Design the outer body of a turning phone stand. Datum: turning axis and desk; "front" is where the camera looks.

- Bottom: meets a 58 mm trim ring whose top is at 23.7 mm; the ring's 53.7 mm sleeve rises to 26 mm.
- Inside: four chassis towers end at 68 mm, at x ±16.6, 12.4 behind, and ±14.3, 14.8 in front. Screws 2 x 8 mm come from below.
- Camera drum: radius 10, 13 wide, on 3.2 mm pins reaching ±8.4, at 64 mm height, 15.4 in front. It goes in from below, and a keeper closes its bearings with two 2 x 6 mm screws at x ±11.3, 6.5 in front. The lens looks out through a glued bezel, whose upright spigot is 21.9 x 14.9, centred at 64.6 mm height.
- Top insert: 45.3 mm spigot, sloping 16° down to the front, rim at 91.7 mm. Two hooks, 5 wide and 38.2 across their outer faces, hold it under the deck. Its lead and the camera's flex are plugged from above: the flex's socket is in the middle, 5.2 behind, the lead's 15.7 to the right, 4.1 behind.
- Back: an arm leaning 3.5° forward slides 53 mm. It has a slot 8.6 x 63.6 and two ribs 1.4 high, inner flanks 10.4 apart and opening at 30°. At 85 mm height its face lies 27.8 behind, and an M4 stud clamps it with 250 N.
- Left: USB-C plug body 12.35 x 6.5, upright, at 41 mm, 4.6 behind. A charging lamp shows through a 1.5 mm hole at 32.2 mm, 5.7 behind.
- 100,000 yearly.

So many neighbours in one body suit an ABS injection moulding with a 2 mm wall. The core draws downward, so screw bosses and the camera's cheeks hang from a deck 6 mm below the rim. The cheeks end at the pins' axis, so the drum goes in from below.

At the back a raised spine carries the arm. Grooves with 30° flanks receive its ribs, so the clamping force also centres it. A key 10.6 mm long and 8.3 mm wide runs in the slot: 63.6 − 10.6 = 53 mm of travel. A slide forms the spine.

That slide draws square to the arm, 3.5° off level: drawn level, it would catch on the upper end of the 1.75 mm high key by 1.75 x tan 3.5° = 0.11 mm. The stud's 5 mm nut hole lies in line with this draw, so a pin on the slide cores it, and the nut is heat-set.

The body narrows from 58 mm at the bottom toward the top. It starts at 24 mm, 0.3 mm above the trim ring, so that it seats on the chassis towers. A 24 x 11 mm hatch in the deck, with narrow ends 5.7 mm wide and 38.5 mm across, lets the leads be plugged from above: the flex through its middle, the top insert's lead through its right end. The port is 13.2 x 7.6 mm.

The part in FreeCAD (millimetres):

```python
"""Shell."""

import FreeCAD as App
import Part
from FreeCAD import Vector
from math import cos, radians, sin, sqrt, tan

WALL = 2
DRAFT = 1
RIB_DRAFT = 0.6
RIB = 1.2
LONG_SCREW = 8
PILOT_D = 1.6
BOSS_D = 4.2
SPIGOT_PLAY = 0.15
BODY_R = 29
SEAM_Z = 24
SLANT, TOP_R, TOP_Y, TOP_Z = 16, 24.6, -0.5, 91.7
SHELL_ROWS = [(SEAM_Z, 0, 0, BODY_R), (31, 0, 1.3, 28.85), (38, 0, 2.7, 28.7), (45, 0, 4.2, 28.5), (52, 0, 5.8, 28.3), (59, 0, 7.5, 28.05),
              (65, 0, 9.1, 27.8), (71, 0, 10.8, 27.55), (76, 0, 12.3, 27.3), (80, -0.1, 13.6, 27.05), (83.5, -0.2, 14.7, 26.7),
              (86.5, -0.25, 15.4, 26.3), (88.7, -0.3, 15.8, 25.85), (90.4, -0.4, SLANT, 25.3), (TOP_Z, TOP_Y, SLANT, TOP_R)]
DECK_DEPTH, RECESS_R = 6, 23
HATCH, HATCH_Y = (24, 11, 1.5), -3  # in the deck, over the flex's socket; its narrow right end, cut further below, lies over the lead's
PORT_Z, PORT_L, PORT_W = 41, 13.2, 7.6  # room for a USB-C plug's body, 12.35 x 6.5
TOWER_TOP = 68
TOWERS = [(s * x, y) for x, y in ((16.6, -12.4), (14.3, 14.8)) for s in (1, -1)]
BOARD_Y = -7.4
BOARD_T = 1.2
PORT_Y = BOARD_Y + BOARD_T + 1.6
CHARGE_LAMP_Z, CHARGE_LAMP_Y, CHARGE_LAMP_D = 32.2, BOARD_Y + BOARD_T + 0.5, 1.5
SNAP_X = 19.1
SNAP_Y = -1.4
SNAP_W = 5
POD_Y = 15.4
POD_Z = 64
PIN_D, PIN_END, CHEEK_X, CHEEK_T = 3.2, 8.4, 6.9, 1.6
KEEPER_SCREWS = [(s * 11.3, -8.9) for s in (1, -1)]
WINDOW_W = 15
WINDOW_L = 22
WINDOW_UP = 0.6
LEAN = 3.5
HINGE_Y = -29.7
HINGE_Z = 119.4
BARREL_R = 4
KNOB_Y = -34.2
LEDGE_Z = 0.9
SLOT_W, KEY_L, KEY_H, KEY_CORNER = 8.6, 10.6, 1.6, 2.2
SPINE_W, RAIL_W, INNER_RAIL_X, SPINE_STEPS, SPINE_STEP = 21, 1.8, 5.2, (1.9, 2.9), 0.3
SPINE_HOLE_Y, SPINE_HOLE_D, SPINE_HOLE_DEEP = -89.6, 2.4, 2.4
FLANK = 30
SEAT_GAP = 0.15
INSERT_D, INSERT_L = 5, 5
X, Y, Z = Vector(1, 0, 0), Vector(0, 1, 0), Vector(0, 0, 1)
FORWARD = App.Rotation(Vector(0, 1, 1), 180)  # local z to the back, local y up
SIDEWAYS = App.Rotation(Y, -90)  # local z to -x, local x up
AT_ARM = App.Placement(Vector(0, HINGE_Y, HINGE_Z), App.Rotation(X, -LEAN) * FORWARD)
AT_KNOB = AT_ARM * App.Placement(Vector(0, KNOB_Y, LEDGE_Z), App.Rotation(Y, 180))
AT_KNOB_NUT = AT_KNOB * App.Placement(Vector(0, 0, LEDGE_Z - BARREL_R + KEY_H), App.Rotation())
AT_TOP = App.Placement(Vector(0, TOP_Y, TOP_Z), App.Rotation(X, -SLANT))
AT_POD = App.Placement(Vector(0, POD_Y, POD_Z), FORWARD)


def place(shape, placement):
    return shape.transformed(placement.toMatrix())


def lean(height, draft=DRAFT):
    return height * tan(radians(draft))


def drafted(d, tip, root, draft=RIB_DRAFT):
    """A round boss or cored hole along z: d across at its tip, wider toward its root."""
    radii = (d / 2, d / 2 + lean(abs(root - tip), draft))
    return Part.makeCone(*(radii if root > tip else radii[::-1]), abs(root - tip), Vector(0, 0, min(tip, root)))


def round_bar(d, z0, z1):
    """A plain pin or hole along z."""
    return Part.makeCylinder(d / 2, abs(z1 - z0), Vector(0, 0, min(z0, z1)))


def pilot_hole(mouth, floor):
    """The cored hole of a tapping screw along z, at its nominal size halfway down."""
    return drafted(PILOT_D - lean(abs(floor - mouth), RIB_DRAFT), floor, mouth)


def rectangle(length, width, corner=0, z=0):
    """The outline of a rectangle around the z axis, with round corners if corner is given."""
    x, y = length / 2, width / 2
    if not corner:
        return Part.makePolygon([Vector(-x, -y, z), Vector(x, -y, z), Vector(x, y, z), Vector(-x, y, z), Vector(-x, -y, z)])
    a, b = x - corner, y - corner
    c, d = a + corner * sqrt(0.5), b + corner * sqrt(0.5)
    curves = [Part.Arc(Vector(x, b, z), Vector(c, d, z), Vector(a, y, z)),
              Part.LineSegment(Vector(a, y, z), Vector(-a, y, z)),
              Part.Arc(Vector(-a, y, z), Vector(-c, d, z), Vector(-x, b, z)),
              Part.LineSegment(Vector(-x, b, z), Vector(-x, -b, z)),
              Part.Arc(Vector(-x, -b, z), Vector(-c, -d, z), Vector(-a, -y, z)),
              Part.LineSegment(Vector(-a, -y, z), Vector(a, -y, z)),
              Part.Arc(Vector(a, -y, z), Vector(c, -d, z), Vector(x, -b, z)),
              Part.LineSegment(Vector(x, -b, z), Vector(x, b, z))]
    return Part.Wire([curve.toShape() for curve in curves])


def slot(centres, width, z=0):
    """The outline of a slot along y, with its round ends' centres that far apart."""
    h, r = centres / 2, width / 2
    curves = [Part.Arc(Vector(r, h, z), Vector(0, h + r, z), Vector(-r, h, z)),
              Part.LineSegment(Vector(-r, h, z), Vector(-r, -h, z)),
              Part.Arc(Vector(-r, -h, z), Vector(0, -h - r, z), Vector(r, -h, z)),
              Part.LineSegment(Vector(r, -h, z), Vector(r, h, z))]
    return Part.Wire([curve.toShape() for curve in curves])


def drafted_rectangle(length, width, corner, height, draft=DRAFT):
    """A rectangular block on the xy plane that widens upward, or narrows with a negative draft."""
    grow = lean(height, draft)
    top = rectangle(length + 2 * grow, width + 2 * grow, corner + grow if corner else 0, height)
    return Part.makeLoft([rectangle(length, width, corner), top], True, True)


def drafted_slot(centres, width, height):
    """A slot-shaped block on the xy plane that widens upward."""
    return Part.makeLoft([slot(centres, width), slot(centres, width + 2 * lean(height), height)], True, True)


def deck_under(y):
    """Height of the underside of the shell's slanted deck."""
    return TOP_Z - (y - TOP_Y) * tan(radians(SLANT)) - (DECK_DEPTH + WALL) / cos(radians(SLANT))


def space_below(depth):
    """All the space that lies deeper than depth under the slanted top."""
    return place(Part.makeBox(200, 200, 200, Vector(-100, -100, -200 - depth)), AT_TOP)


def body_loft(offset=0.0):
    """The shell's outer shape, or one that lies by offset outside it."""
    rows = []
    for z, y, slant, r in SHELL_ROWS:
        at_row = App.Placement(Vector(0, y, z), App.Rotation(X, -slant) * App.Rotation(Z, -90))
        rows.append(place(Part.Wire([Part.makeCircle(r + offset)]), at_row))
    return Part.makeLoft(rows, True, False, False, 8)


def lens_window(reach=50):
    window = drafted_slot(WINDOW_L - WINDOW_W, WINDOW_W, reach)
    return place(window.translated(Vector(0, WINDOW_UP, 6.5)), AT_POD)


def port_window(reach=50):
    window = drafted_rectangle(PORT_L, PORT_W, 2.5, reach)
    return place(window, App.Placement(Vector(-23, PORT_Y, PORT_Z), SIDEWAYS))


def lamp_window(reach=50):
    window = drafted(CHARGE_LAMP_D, BODY_R - 2 * WALL, BODY_R + reach, DRAFT)
    return place(window, App.Placement(Vector(0, CHARGE_LAMP_Y, CHARGE_LAMP_Z), SIDEWAYS))


def flank_x(depth):
    """Half the width between the V flanks, at a depth in front of the arm's face."""
    return INNER_RAIL_X + lean(depth, FLANK)


def spine():
    """The rails that the arm slides on, and the key that runs in its slot."""
    seat, length, deep = BARREL_R + SEAT_GAP, 70, 7
    groove_in, groove_out = INNER_RAIL_X + RAIL_W / 2, SPINE_W / 2 - RAIL_W
    steps = []
    for k, depth in enumerate((0, *SPINE_STEPS)):
        step = drafted_slot(length, SPINE_W + 2 * k * SPINE_STEP, deep - depth)
        steps.append(step.translated(Vector(0, KNOB_Y - length / 2, seat + depth)))
    rails = steps[0].fuse(steps[1:]).removeSplitter()
    # Grooves for the arm's guide ribs, with the V flanks
    for s in (1, -1):
        points = [(s * flank_x(0), BARREL_R), (s * groove_in, BARREL_R + (groove_in - flank_x(0)) / lean(1, FLANK)),
                  (s * (groove_in + 0.1), BARREL_R + deep + 1), (s * (groove_out - 0.15), BARREL_R + deep + 1), (s * groove_out, BARREL_R)]
        outline = Part.makePolygon([Vector(x, 0, z) for x, z in points + points[:1]])
        rails = rails.cut(Part.Face(outline).extrude(Vector(0, -2 * length, 0)))
    # Flutes behind the slot, and the small hole at their foot
    hole_wall = Part.makeCone(SPINE_HOLE_D / 2 + 1, SPINE_HOLE_D / 2 + 1 + lean(deep), deep, Vector(0, SPINE_HOLE_Y, seat))
    for s in (1, -1):
        flute = drafted_rectangle(INNER_RAIL_X - RAIL_W, 80, 1, deep, -DRAFT)
        flute.translate(Vector(s * INNER_RAIL_X / 2, KNOB_Y - 11 - 80 / 2, seat))
        rails = rails.cut(flute.cut(hole_wall))
    rails = rails.cut(drafted(SPINE_HOLE_D, SPINE_HOLE_DEEP, -1, DRAFT).translated(Vector(0, SPINE_HOLE_Y, seat)))
    key = Part.Face(rectangle(SLOT_W - 2 * SPIGOT_PLAY, KEY_L, KEY_CORNER)).extrude(Vector(0, 0, KEY_H + 2 * SEAT_GAP))
    rails = rails.fuse(key.translated(Vector(0, KNOB_Y, BARREL_R - KEY_H)))
    return place(rails, AT_ARM).common(Part.makeBox(200, 200, 200, Vector(-100, -100, SEAM_Z)))


def shell_moulding():
    room = body_loft(-WALL).common(space_below(DECK_DEPTH + WALL))
    rims = []
    for z, less in ((TOP_Z + 1, 0), (TOP_Z - DECK_DEPTH / cos(radians(SLANT)), 0.15)):
        rim = Part.Wire([Part.makeCircle(RECESS_R - less)])
        rims.append(place(rim, App.Placement(Vector(0, TOP_Y, z), App.Rotation(X, -SLANT))))
    recess = Part.makeLoft(rims, True, True)
    shell = body_loft().fuse(spine()).cut(room)
    # Bosses for the chassis hang from the deck
    for x, y in TOWERS:
        boss = drafted(BOSS_D, TOWER_TOP, deck_under(y) + 1, DRAFT)
        boss = boss.cut(pilot_hole(TOWER_TOP, TOWER_TOP + LONG_SCREW))
        shell = shell.fuse(boss.translated(Vector(x, y, 0)))
    # Cheeks that carry the lens pod, and bosses for its keeper
    for x, y in KEEPER_SCREWS:
        side = x / abs(x)
        cheek = drafted_rectangle(CHEEK_T, 15, 0, 25, RIB_DRAFT)
        cheek.translate(Vector(side * (CHEEK_X + CHEEK_T / 2), POD_Y - 3, POD_Z))
        rib = drafted_rectangle(2.4, RIB, 0, 25, RIB_DRAFT)
        rib.translate(Vector(side * (CHEEK_X + CHEEK_T + 0.5), POD_Y + y, POD_Z))
        boss = drafted(BOSS_D, POD_Z, POD_Z + 25, DRAFT).translated(Vector(x, POD_Y + y, 0))
        hole = pilot_hole(POD_Z, POD_Z + LONG_SCREW).translated(Vector(x, POD_Y + y, 0))
        cheek = cheek.fuse([rib, boss]).cut(hole)
        shell = shell.fuse(cheek.common(space_below(DECK_DEPTH + WALL / 2)))
    shell = shell.cut(Part.makeCylinder(PIN_D / 2 + 0.1, 2 * PIN_END + 2, Vector(-PIN_END - 1, POD_Y, POD_Z), X))
    # Hatch through which flex and lead are plugged with the chassis in place; its narrow ends clock the cap and catch its hooks
    ends = AT_TOP.multVec(Vector(0, SNAP_Y, -DECK_DEPTH - WALL / 2))
    hatch = Part.Face(rectangle(*HATCH)).extrude(Vector(0, 0, 8))
    hatch.translate(Vector(0, HATCH_Y, ends.z - 4))
    ends_l = 2 * (SNAP_X + SPIGOT_PLAY)
    ends_w = SNAP_W * cos(radians(SLANT)) + WALL * sin(radians(SLANT)) + 2 * SPIGOT_PLAY
    narrow = Part.makeBox(ends_l, ends_w, 8, Vector(-ends_l / 2, ends.y - ends_w / 2, ends.z - 4))
    shell = shell.cut(hatch.fuse(narrow))
    for opening in (recess, lens_window(), port_window(), lamp_window()):
        shell = shell.cut(opening)
    return shell


shell = shell_moulding()
# Hole for the knob's nut, cored square to the arm by the spine's slide; the nut is heat-set in it
shell = shell.cut(place(round_bar(INSERT_D, 1, -INSERT_L - 1), AT_KNOB_NUT))

result = shell.removeSplitter()
Part.show(result)
```
